Needed: 800 a year, to close both ends of the hinge pins in a robot's forearms. Each pair also clamps the hinge, drawing two bracket ears inward until they grip the bearings between them.

Datum: outer face of an ear, on the pin's axis.
- The ear has a 30 mm bore and a flat seat 57 mm across, which ends at the ear's own round edge.
- The pin's end lies 2.2 mm below the face. It has four M4 threads, 10 mm deep, on a 22 mm circle.
- The screws together pull with about 12 kN, and the force must go into the ear, not stop at the pin.
- Other links pass close by, so nothing may stand more than 6 mm above the ear.
- Dust and occasional splashes.

Since the pin is the tie between the two ends, this part is a lid that pulls against it. Its flange bears on the ear. Its 2 mm spigot enters the bore and stops 0.2 mm short of the pin, so tightening always draws the ears inward.

The flange is 54 mm across and overlaps the ear by 12 mm all round the bore. Spread over that ring, about 1530 mm², 12 kN is under 8 MPa. It is 5 mm thick, and with the spigot 7 mm where the screws pass.

Countersunk M4 x 16 screws end flush, which keeps the whole joint 5 mm above the ear. They reach 8.8 mm into the 10 mm threads.

7075 resists the pull of the screw heads in their countersinks. The cap is turned from bar, then drilled and countersunk in a jig. A 1 mm chamfer takes off the outer edge, and anodising protects it.

The part in OpenSCAD (millimetres):

```openscad
// Forearm cap.

$fn = 96;

CLEARANCE = 4.5;  // ISO 273, M4
COUNTERSINK = 9;  // for ISO 10642 M4
LEAD = 0.5;  // lead-in chamfer
B6906 = [30, 47, 9];
PIN_CAP = 54;
PIN_CAP_T = 5;
PIN_CAP_SPIGOT = 2;
PIN_CIRCLE = 22;
eps = 0.01;

PIN_CAP_PILOT = (B6906[0] - 0.1) / 2;
PIN_CAP_PROFILE = [
    [PIN_CAP / 2 - 1, PIN_CAP_T],
    [PIN_CAP / 2, PIN_CAP_T - 1],
    [PIN_CAP / 2, 0],
    [PIN_CAP_PILOT, 0],
    [PIN_CAP_PILOT, LEAD - PIN_CAP_SPIGOT],
    [PIN_CAP_PILOT - LEAD, -PIN_CAP_SPIGOT]
];

// Countersunk screw hole, down from z = 0.
module countersunk(depth) {
    r = CLEARANCE / 2;
    sink = COUNTERSINK / 2 - r;
    rotate_extrude()
        polygon([
            [0, eps],
            [r + sink + eps, eps],
            [r, -sink],
            [r, -depth - eps],
            [0, -depth - eps]
        ]);
}

difference() {
    rotate_extrude()
        polygon(concat([[0, PIN_CAP_T]], PIN_CAP_PROFILE, [[0, -PIN_CAP_SPIGOT]]));

    for (angle = [0 : 90 : 270])
        rotate([0, 0, angle])
            translate([PIN_CIRCLE / 2, 0, PIN_CAP_T])
                countersunk(PIN_CAP_T + PIN_CAP_SPIGOT);
}
```
